An acetal worm wheel in a bed actuator has to take hold of a steel driver without wearing at the splines. We want an insert for it, which the wheel is moulded over.

Zero is the front face of the wheel's brake drum. The drum is 28 mm across and 12 mm long, and a spring grips its plastic outside. The wheel's hub closes the space behind at 16 mm.

The driver reaches in from the front to 9 mm. It has eight straight splines, 3.5 mm wide, 20 mm across the tips and 16.5 mm at the root. Behind it, from 9 to 13 mm, sits an M8 nut, 15 mm across its corners, which turns with it. When the housing gives under load, driver and nut move up to 1 mm deeper, and must not push on the wheel.

The torque reaches 5.8 N m in either direction. The gear is enclosed and greased. Quantity: 50,000 a year.

Zinc die casting forms the splines directly on the core, so nothing is machined. With all eight sharing, 5.8 N m puts about 78 N on each. Spread over its 13 mm² of flank that would be 6 MPa, but the driver is straight and the slots have 1° of draft, so at first only the driver's inner end bears. Even there only the outer corners of its splines touch, as the play lets the driver turn by about 0.8° in the slots. The zinc will wear there: 0.035 mm off a flank at the corner brings a triangle of about 2 mm² to bear, at about 40 MPa. So the insert as drawn misses the brief, which wants no wear at the splines. The slots' flanks must be cast without draft, each lying where the driver's own flank comes when it turns 1° about its axis. That leaves about 0.16 mm of play and lets the whole flank bear in either direction, at the 6 MPa. Zinc can be cast without draft on faces this short, but the die caster must confirm that the core pulls free, and a life test under load must show that the splines then don't wear.

The spline slots are 10 mm deep against the driver's 9 mm, which gives the 1 mm of float that keeps thrust off the wheel. They start with 0.3 mm of play all round. The 1° of draft takes part of that, and about 0.14 mm is left at the driver's end. Behind the slots, a 2 mm collar has a 15.6 mm hole that the nut passes through.

Outside, the body is 24 mm across and 12 mm long, leaving 2 mm of acetal for the drum. Eight round flutes, 1.5 mm deep, key it to the plastic. They lie between the splines, where about 2 mm of metal remains under them; over the splines only 0.2 mm would be left.

The model, in CadQuery:

```python
"""Wheel insert. z = 0 is the middle of the wheel's toothed rim; the front face of the brake drum is at z = -18."""

from math import radians, tan
import cadquery as cq

BEARING_X = 146
BEARING_W = 14
DRIVER_L = 15
DRIVER_HUB_L = 6
SPLINES = 8
SPLINE_D = 20
SPLINE_ROOT = 16.5
SPLINE_W = 3.5
SPLINE_FLOAT = 1  # keeps the thrust off the wheel when the housing gives
MOTOR_X = 184
DRUM_FROM = BEARING_X + BEARING_W + DRIVER_HUB_L - MOTOR_X
INSERT_D, INSERT_L, INSERT_BORE, FLUTE_D, INSERT_DRAFT = 24, 12, 15.6, 3, 1


def drafted(sketch, z0, z1, angle):
    """The sketch laid at z0 and narrowing by the angle toward z1."""
    return cq.Workplane("XY", origin=(0, 0, z0)).placeSketch(sketch).extrude(z1 - z0, taper=angle)


def peg(x, y, d, tip, root, angle):
    """An upright cone, d across at its tip and wider toward its root."""
    height = abs(root - tip)
    return cq.Solid.makeCone(
        d / 2,
        d / 2 + height * tan(radians(angle)),
        height,
        pnt=cq.Vector(x, y, tip),
        dir=cq.Vector(0, 0, root - tip),
    )


def spline(play):
    """The straight-sided splines between driver and wheel."""
    plan = cq.Sketch().circle(SPLINE_ROOT / 2 + play)
    for i in range(SPLINES // 2):
        plan = plan.rect(SPLINE_D + 2 * play, SPLINE_W + 2 * play, angle=i * 360 / SPLINES)
    return plan.clean()


def insert_body():
    """The insert's outside: flutes key it to the plastic."""
    plan = (
        cq.Sketch()
        .circle(INSERT_D / 2)
        .parray(INSERT_D / 2, 180 / SPLINES, 360, SPLINES)
        .circle(FLUTE_D / 2, mode="s")
        .reset()
        .clean()
    )
    return drafted(plan, DRUM_FROM, DRUM_FROM + INSERT_L, INSERT_DRAFT)


depth = DRIVER_L - DRIVER_HUB_L + SPLINE_FLOAT
result = (
    insert_body()
    .cut(drafted(spline(0.3), DRUM_FROM, DRUM_FROM + depth, INSERT_DRAFT))
    .cut(cq.Workplane(obj=peg(0, 0, INSERT_BORE, DRUM_FROM + INSERT_L, DRUM_FROM + depth, 3)))
)
```
